Wires run through the middle of each wrist joint of a robot arm. A tube must guard them from the motor shaft, which spins round it at up to 3,030 rpm, and must carry the joint's angle sensor at its far end. It turns with the joint's output. Heights are from the output face.

Neighbours, in order:
- Output flange: bore Ø10 from 1.5 to 9, with a Ø8 stop at 1.5. The tube must not slip or turn in it.
- Motor shaft: bore Ø11, with an oil-impregnated sintered bronze bush Ø10 from 63 to 73 and a rubber lip seal from 73.5 to 76.5, its lip Ø9.8 when free. The shaft ends at 76.5.
- Sensor hub: bore Ø9.6, rests on the tube's end at 82.4. A cone-pointed M2 screw (90°) at height 81.1, 105° round, clocks it and should pull it down.
- Inside: a Ø7.8 plastic liner.

Greasy at one end. 300 a year.

One tube has to be gripped, run in a bush and centre a sensor, so it gets three ground diameters. I turn it from 304 tube with an 8 mm bore, which the liner enters with 0.2 of room; stainless doesn't rust under the seal.

- Seat: Ø10.02 up to height 10. It is pressed into the Ø10 bore against the stop.
- Track: Ø9.97 for bush and seal. At 3,030 rpm the bush slides at 1.6 m/s.
- Pilot: Ø9.59 up to 82.4. It is thinner than the free lip of the seal, so the tube's end passes the lip without cutting it. A 15° cone then spreads the lip on to the track.

The pilot leaves the hub only 0.01 mm of play, and the end face is its stop. A small hole with a countersink Ø1.4 takes the screw's point. It lies at 81.05, a little below the screw, so tightening draws the hub down on to the stop.

The part in build123d (millimetres):

```python
"""Small cable tube."""

import math
from dataclasses import dataclass
from build123d import *

BOND = 0.2  # bonded tube joints, on the diameter
PITCH = {2: 0.4, 2.5: 0.45, 3: 0.5, 4: 0.7, 5: 0.8, 6: 1, 8: 1.25, 12: 1.75}
POST_H = 16
BOARD_T = 1.6
UPPER_POST_H = 8
STAR_LIFT = 0.5
STAR_T = 2
SHAFT_OUT = 9
RELIEF_W = 1.1
MOTOR_PLUG = (9, 9, 6.5)
MOTOR_PITCH = 3
POLE_HOLE = 1.6
TERMINAL, TERMINAL_PITCH, TERMINAL_HOLE = (9, 15, 11.4), 5, 1.3  # the large motors' terminal block: length, width, height; its pins and their holes
TERMINAL_Y = -17.5
TERMINAL_FRONT = 4
READ_HEAD = (5, 8, 3)
MAGNET_GAP, OPTIC_GAP, MAGNET_T, DISC_T = 0.5, 1.5, 1.5, 1
HUB_LIP = 0.6
HUB_CLEAR = 0.5
HUB_PLAY = 0.01
BUSH_PLAY = 0.03
HUB_SCREW = 2
HUB_SCREW_AT = 105
CONE_HOLE, CONE_SEAT, CONE_DRAW = 1, 1.4, 0.05  # the seat of that screw's point lies a little low, so that it draws the hub down
PILOT_UNDER, LEAD_IN, BUSH_GAP = 0.4, 15, 0.5  # the pilot is thinner than the seal's lip is wide, and a cone leads on to the track
SEAL_W = 3
SNAP_GROOVE = 1.3


class JointSize:
    """One size of joint. Heights run along its axis from the output face to the lid; the branch points to +x."""

    def __init__(s, **sizes):
        vars(s).update(sizes)
        s.pitch = 360 / s.ways
        s.room_d = s.barrel_d - 2 * s.wall
        s.seam_z, s.top_z = s.branch_z + s.seam_rise, s.branch_z + s.lid_rise
        s.groove_d, s.socket_depth = s.branch_d - 2 * s.band_t, s.spigot_len + 0.5
        s.mouth_d = s.rim_d + 1
        s.ring_z = s.web_t + s.roller_w
        s.can_z = s.ring_z + s.ring_t
        s.front_z = s.gear_top + s.front_lift
        s.can_top = s.plate_z - s.plate_t
        s.rear_z = s.plate_z - 2.5 - s.ball_w
        s.star_z = s.plate_z + STAR_LIFT
        s.nut_z = s.star_z + STAR_T + s.friction_h
        s.thread_z = s.nut_z + RELIEF_W
        s.shaft_top = s.plate_z + SHAFT_OUT
        s.boss_z = s.rear_z - SNAP_GROOVE - 1.5
        s.liner_d = s.tube_d - 2 * s.tube_wall - BOND
        s.board_z = s.plate_z + POST_H
        s.magnet_z = s.board_z - READ_HEAD[2] - MAGNET_GAP - MAGNET_T
        s.disc_z = s.board_z - READ_HEAD[2] - OPTIC_GAP - DISC_T
        s.magnet_r, s.track_r = (s.magnet_d + s.magnet_bore) / 4, (s.disc_d + s.disc_bore) / 4
        s.hub_top = s.board_z - HUB_CLEAR
        s.tube_top, s.tube_pilot = s.hub_top - HUB_LIP, s.tube_d - PILOT_UNDER
        s.hub_screw_z = s.magnet_z + MAGNET_T + HUB_SCREW / 2 + 0.1
        s.bush_z = s.shaft_top - SEAL_W - BUSH_GAP - s.bush_l
        s.board_top = s.board_z + BOARD_T
        s.post_top = s.board_top + UPPER_POST_H
        s.notch_x = s.waist_d / 2 + 0.2 + s.notch_w / 2
        s.bend = 3 * s.bus_d + 0.3
        s.out_plug_x, s.in_plug_x = s.notch_x - s.bend - 1, -s.bend - 2
        s.phase_bend = 3.6 * s.phase_d + 0.3
        s.motor_plug, s.motor_pitch, s.motor_hole = (TERMINAL, TERMINAL_PITCH, TERMINAL_HOLE) if s.terminal else (MOTOR_PLUG, MOTOR_PITCH, POLE_HOLE)
        s.motor_plug_y = TERMINAL_Y - TERMINAL_FRONT if s.terminal else s.phase_bend + 1.5 - s.lead_r
        s.motor_pole_y = TERMINAL_Y if s.terminal else s.motor_plug_y + MOTOR_PLUG[0] - 2.5


SMALL = JointSize(  # J4 to J6, strain wave gear of size 14
    name="Small", barrel_d=77, branch_d=75, wall=3.5, blend=8, branch_z=45, branch_x=49.65, seam_rise=27, lid_rise=56, lid_round=6, ways=3,
    band_w=8.8, band_t=1.2, spigot_d=62, spigot_bore=51, spigot_len=8.5, collar_bore=57, screw=3, ring_count=6, ring_len=10, align_len=6,  # coupling
    rim_d=68, rim_t=3.5, hub_d=46, web_t=7, pilot_d=18, hub_screw=3, hub_count=6, hub_circle=36, hub_len=10, tube_d=10, tube_wall=1, tube_grip=0.02,  # output
    roller_w=10, race_d=48, gear_d=50, cup_d=36, spline_w=7, gear_top=35, bolt_circle=62, gear_quarters=(1, 3), gear_len=16, ring_t=7,  # gear
    can_d=68, waist_d=55, foot_t=3, can_screw=2.5, can_circle=60, can_len=8, brim_t=6, notch_w=7, front_lift=3.5, plate_z=67.5, plate_t=6.5, rear_len=12,  # motor can
    stator_d=50, coil_d=46.5, gap_d=30, iron_z=47, iron_h=8, coil_h=3.5, rotor_bore=21, pin_r=21.5, lead_r=22, star_root=16, arm_w=4,  # motor and brake
    ball_bore=17, ball_d=26, ball_w=5, ball_ring=19.9, shaft_bore=11, nose_d=16, nose_flats=14, clip_d=15.2, clip_t=1, groove_w=1.1, snap_d=27, seal_d=14, bush_d=13, bush_l=10,  # shaft in two sealed 6803
    friction=(29.7, 17.4, 0.4), nested=1, friction_free=1.1, friction_h=0.6, friction_n=83,  # one disc spring: the brake's star wheel slips at 0.22 Nm
    nut_d=33, disc_d=35, disc_bore=29, magnet_d=26, magnet_bore=14,  # encoders
    board_d=67, board_bore=8.5, post_circle=59, wire_d=1.8, bus_d=2.4, phase_d=1.3, sleeve_d=4, terminal=False,
)
TUBE_LIP = 1.5  # the cable tube stops on it
PILOT_H = 2


@dataclass
class Holes:
    """Like holes. Each place is a plane at the mouth, with z out of the material."""

    name: str
    places: list
    d: float
    depth: float
    kind: str = "drill"  # or tap, ream
    blind: bool = False
    head: tuple = ()  # counterbore: diameter, depth
    sink: float = 0  # countersink: diameter
    pitch: float = 0

    def __post_init__(self):
        self.pitch = self.pitch or (PITCH[self.d] if self.kind == "tap" else 0)
        self.core = {"drill": self.d, "tap": round(self.d - self.pitch + 0.004, 1), "ream": round(self.d - 0.2, 1)}[self.kind]
        self.drilled = self.depth + {"drill": 0, "tap": 2 * self.pitch, "ream": 1}[self.kind]


def polar(r, angle):
    return r * math.cos(math.radians(angle)), r * math.sin(math.radians(angle))


def circle_of(d, count, first=0):
    return [polar(d / 2, first + 360 * k / count) for k in range(count)]


def around(d, z, count, first=0):
    return [Plane((x, y, z), x_dir=(0, 0, 1), z_dir=(x, y, 0)) for x, y in circle_of(d, count, first)]


def contour(outside, inside):
    """The half section of a round piece. Both lists rise, in (diameter, height); a third number chamfers that corner."""
    rough, points = [(p[0] / 2, *p[1:]) for p in (*outside, *reversed(inside))], []
    for k, (r, z, *size) in enumerate(rough):
        for other in (rough[k - 1], rough[(k + 1) % len(rough)]) if size else ():
            f = size[0] / math.dist((r, z), other[:2])
            points.append((r + (other[0] - r) * f, z + (other[1] - z) * f))
        points += [] if size else [(r, z)]
    return points


def turn(points, mode=Mode.ADD):
    """Revolves a half section about z."""
    with BuildSketch(Plane.XZ, mode=Mode.PRIVATE) as half:
        Polygon(*points, align=None)
    revolve(half.sketch, axis=Axis.Z, mode=mode)


def drill(*groups):
    for h in groups:
        mouth = [(h.head[0] / 2, 0.3), (h.head[0] / 2, -h.head[1]), (h.d / 2, -h.head[1])] if h.head else [(h.d / 2, 0.3)]
        mouth = [(h.sink / 2 + 0.3, 0.3), (h.d / 2, (h.d - h.sink) / 2)] if h.sink else mouth
        step = [(h.core / 2, -h.depth), (h.core / 2, -h.drilled)] if h.kind != "drill" else []
        floor = [(h.d / 2, -h.depth), *step, (0, -h.drilled - 0.3 * h.core)] if h.blind else [(h.d / 2, -h.depth - 0.3), (0, -h.depth - 0.3)]
        with BuildPart(mode=Mode.PRIVATE) as cutter:
            turn([(0, 0.3), *mouth, *floor])
        with Locations(*h.places):
            add(cutter.part, mode=Mode.SUBTRACT)


def turned(points, *holes):
    """A round piece with its holes."""
    with BuildPart() as piece:
        turn(points)
        drill(*holes)
    return piece.part


def tube_lands(s):
    """The cable tube's ground diameters, each with its ends: press seat, track of bush and seal, pilot of the encoder hub."""
    track, pilot, step = s.tube_d - BUSH_PLAY, s.tube_pilot - HUB_PLAY, s.web_t + PILOT_H + 1
    cone = (track - pilot) / 2 / math.tan(math.radians(LEAD_IN))
    return [(s.tube_d + s.tube_grip, TUBE_LIP, step), (track, step + 0.5, s.shaft_top), (pilot, s.shaft_top + cone, s.tube_top)]


def tube_section(s, stock=0):
    """Pressed into the output flange, it runs in the rotor shaft's bush and seal. Its end face is the encoder hub's stop."""
    first, *outside, last = [(d + stock, z) for d, *ends in tube_lands(s) for z in ends]
    bore = s.tube_d - 2 * s.tube_wall
    return contour([(*first, 0.3), *outside, (*last, 0.25 + stock / 2)], [(bore, TUBE_LIP), (bore, s.tube_top, 0.15)])


def cone_seat(s):
    return Holes("seat of the hub's screw", around(s.tube_pilot - HUB_PLAY, s.hub_screw_z - CONE_DRAW, 1, HUB_SCREW_AT), CONE_HOLE, s.tube_wall, sink=CONE_SEAT)


s = SMALL

result = turned(tube_section(s), cone_seat(s))
```
